Please design the worm-gear housing for a water cannon's turning joint; 80 a year. Datum: joint axis, at the face pressing on the bearing's outer ring; z points to the gear.

- Crossed roller bearing, 180 mm outside, split outer ring, below z = 0. Its housing's face is at z = −3.6, with M10 clearance holes at radius 101, at 30°, 150°, 210° and 330°.
- Worm wheel: 189 mm, z = 22 to 42; hub 146 mm, from z = 0.
- Worm: axis along x, 108.3 mm off toward −y, at z = 32; 42 mm over its thread; bearings 20 × 47 × 14 with outer faces 84 mm either side. Motor flange (at +x) and end cap are 58 mm across and 54 mm in z, and each need four M5, at ±24 across and ±22 in z.
- A stop ring turns above z = 70 and strikes a 12 mm pin at radius 104, at 90°.

Loads: 2.5 kNm tilt, 290 Nm peak drive torque. It is greased, and gets hosed down. Half of the cases stand upright; the others lie on their side with the worm below, its motor end 10° down.

The case clamps the bearing, holds the worm at its centre distance and keeps water out. At 80 a year it is milled from 6061 plate, with no pattern to pay for.

A 3 mm skirt, bored 180.15 mm, centres the case on the bearing's ring. It stops 0.6 mm short of the housing, so the four M10 screws squeeze the split ring and not the case. Soft sealant closes that gap against the hose. In the weaker direction, 2.5 kNm puts about 12 kN on a screw; the threads are 21 mm deep.

The pocket is 191 mm wide, 1 mm clear of the wheel, inside an 18.5 mm wall. That wall also takes the screws and the stop pin.

One 47 mm bore runs straight through for both worm bearings. It keeps them in line, and the 42 mm worm slides in from the end. The fillet between the worm's boss and the round wall is 5 mm, which clears the edge of motor flange and end cap by 0.3 mm. One of 10 mm would reach 1.6 mm under that edge, and hold them 0.12 mm off their faces.

The case is 60 mm high above the datum, which leaves 10 mm for gasket and cover. A grease nipple's thread and three 6 mm drains open in the worm's side. The drain at z = 4 serves only the middle bore: it passes 1.5 mm under the worm's. With that one alone, water could stand 11.5 mm deep round the worm in an upright case, and would cover the worm in one with the worm below. So the other two lead into the worm's bore, both at x = 60, near the motor end. The one at z = 12 serves the upright case and leaves 0.5 mm of water in the bore. The one at z = 32 serves the other and leaves 1.2 mm, against the lower bearing.

CAD program (FreeCAD, mm):

```python
"""Gear case."""

from math import cos, pi, radians, sin, sqrt
import FreeCAD as App
import Part
from FreeCAD import Vector

PITCH = {3: 0.5, 4: 0.7, 5: 0.8, 6: 1, 8: 1.25, 10: 1.5, 12: 1.75, 16: 2, 20: 2.5}
LEAD = 1  # lead-in chamfer on turned pieces
SNUG = 0.02
WORM_BEARING = (20, 47, 14)
RING_BEARING = (120, 180, 25)
SWIVEL_SCREWS = [(101 * cos(radians(a)), 101 * sin(radians(a))) for a in (30, 150, 210, 330)]
MODULE = 3
WHEEL_TEETH = 60
WORM_D = 36
HELIX = 4.8
WORM_LEAD = pi * MODULE / cos(radians(HELIX))
WORM_Y, WORM_Z = -(WHEEL_TEETH * WORM_LEAD / pi + WORM_D) / 2, 32
CASE_R = 114
CASE_H = 60
CASE_FLOOR = 20
CASE_POCKET = 191
CASE_BORE = 164
CASE_PILOT = 3
BOSS_L = 84
BOSS_Y = -138
COVER_SCREWS = [(45, 94), (77, -70)]
WAIST_R = 5  # clears the motor flange and the end cap
END_PIN_D = 12
END_PIN_DEPTH = 20
END_PIN_R = 104
CASE_DRAIN = (6, 4)
WORM_DRAINS = [(60, 12), (60, 32)]  # x, z: for the upright case, and for the one on its side
CASE_NIPPLE_X = -45
CASE_REGISTER = RING_BEARING[1] + 0.15  # centres the gear case on the bearing's outer ring
GEARMOTOR_SCREWS = [(a, b) for a in (-24, 24) for b in (-22, 22)]


def section(points):
    """The half section of a round piece: (radius, z) points."""
    corners = [Vector(r, 0, z) for r, z in points]
    return Part.Face(Part.makePolygon(corners + corners[:1]))


def rod(d, start, end):
    """A cylinder between two points."""
    way = end - start
    return Part.makeCylinder(d / 2, way.Length, start, way)


def tapped(d, depth, at, way):
    """A blind tapped hole, drilled three pitches deeper than its thread."""
    pitch = PITCH[d]
    return [rod(d, at, at + way * depth),
            rod(round(d - pitch + 0.01, 1), at, at + way * (depth + 3 * pitch))]


def reamed(d, depth, at, way):
    """A blind hole for a dowel; the drill goes half a millimetre deeper."""
    return [rod(size, at, at + way * length)
            for size, length in ((d, depth), (round(d) - 0.2, depth + 0.5))]


def case_outline(z):
    corner_r = 1
    waist_x = BOSS_L + WAIST_R
    waist_y = -sqrt((CASE_R + WAIST_R) ** 2 - waist_x ** 2)
    # the waist's arc touches the round case here
    touch_x, touch_y = [c * CASE_R / (CASE_R + WAIST_R) for c in (waist_x, waist_y)]
    # direction from the waist's centre to the middle of its arc
    middle = Vector(-1 - waist_x / (CASE_R + WAIST_R), -waist_y / (CASE_R + WAIST_R), 0)
    middle.normalize()
    low = corner_r * (1 - sqrt(0.5))

    bottom = Part.LineSegment(Vector(-BOSS_L + corner_r, BOSS_Y, z), Vector(BOSS_L - corner_r, BOSS_Y, z)).toShape()
    top = Part.Arc(Vector(touch_x, touch_y, z), Vector(0, CASE_R, z), Vector(-touch_x, touch_y, z)).toShape()
    sides = []
    for k in (1, -1):
        corner_start = Vector(k * (BOSS_L - corner_r), BOSS_Y, z)
        corner_end = Vector(k * BOSS_L, BOSS_Y + corner_r, z)
        waist_start = Vector(k * BOSS_L, waist_y, z)
        sides.append([
            Part.Arc(corner_start, Vector(k * (BOSS_L - low), BOSS_Y + low, z), corner_end).toShape(),
            Part.LineSegment(corner_end, waist_start).toShape(),
            Part.Arc(waist_start,
                     Vector(k * (waist_x + WAIST_R * middle.x), waist_y + WAIST_R * middle.y, z),
                     Vector(k * touch_x, touch_y, z)).toShape(),
        ])
    right, left = sides
    return Part.Face(Part.Wire([bottom] + right + [top] + left[::-1]))


def make_gear_case():
    seat = WORM_BEARING[1]
    case = case_outline(-CASE_PILOT).extrude(Vector(0, 0, CASE_H + CASE_PILOT))
    pilot = CASE_REGISTER / 2
    bore = section([(0, -CASE_PILOT), (pilot + LEAD, -CASE_PILOT), (pilot, LEAD - CASE_PILOT), (pilot, 0),
                    (CASE_BORE / 2, 0), (CASE_BORE / 2, CASE_FLOOR), (CASE_POCKET / 2, CASE_FLOOR),
                    (CASE_POCKET / 2, CASE_H), (0, CASE_H)])
    cuts = [bore.revolve(Vector(0, 0, 0), Vector(0, 0, 1), 360)]
    cuts.append(rod(seat, Vector(-BOSS_L, WORM_Y, WORM_Z), Vector(BOSS_L, WORM_Y, WORM_Z)))
    for k in (1, -1):
        inward = Vector(-k, 0, 0)
        cuts.append(Part.makeCone(seat / 2 + 0.5, seat / 2, 0.5, Vector(k * BOSS_L, WORM_Y, WORM_Z), inward))
        for y, z in GEARMOTOR_SCREWS:
            cuts += tapped(5, 12, Vector(k * BOSS_L, WORM_Y + y, WORM_Z + z), inward)
        for x, y in COVER_SCREWS:
            cuts += tapped(5, 11, Vector(k * x, y, CASE_H), Vector(0, 0, -1))
    for x, y in SWIVEL_SCREWS:
        cuts += tapped(10, 21, Vector(x, y, -CASE_PILOT), Vector(0, 0, 1))
    cuts += reamed(END_PIN_D - SNUG, END_PIN_DEPTH, Vector(0, END_PIN_R, CASE_H), Vector(0, 0, -1))
    cuts += tapped(6, 12, Vector(CASE_NIPPLE_X, BOSS_Y, WORM_Z), Vector(0, 1, 0))
    cuts.append(rod(CASE_DRAIN[0], Vector(0, BOSS_Y, CASE_DRAIN[1]), Vector(0, 0, CASE_DRAIN[1])))  # lets water and spent grease out of the middle bore
    for x, z in WORM_DRAINS:  # and these out of the worm's bore
        cuts.append(rod(CASE_DRAIN[0], Vector(x, BOSS_Y, z), Vector(x, WORM_Y, z)))
    for tool in cuts:
        case = case.cut(tool)
    return case.removeSplitter()


result = make_gear_case()
Part.show(result)
```
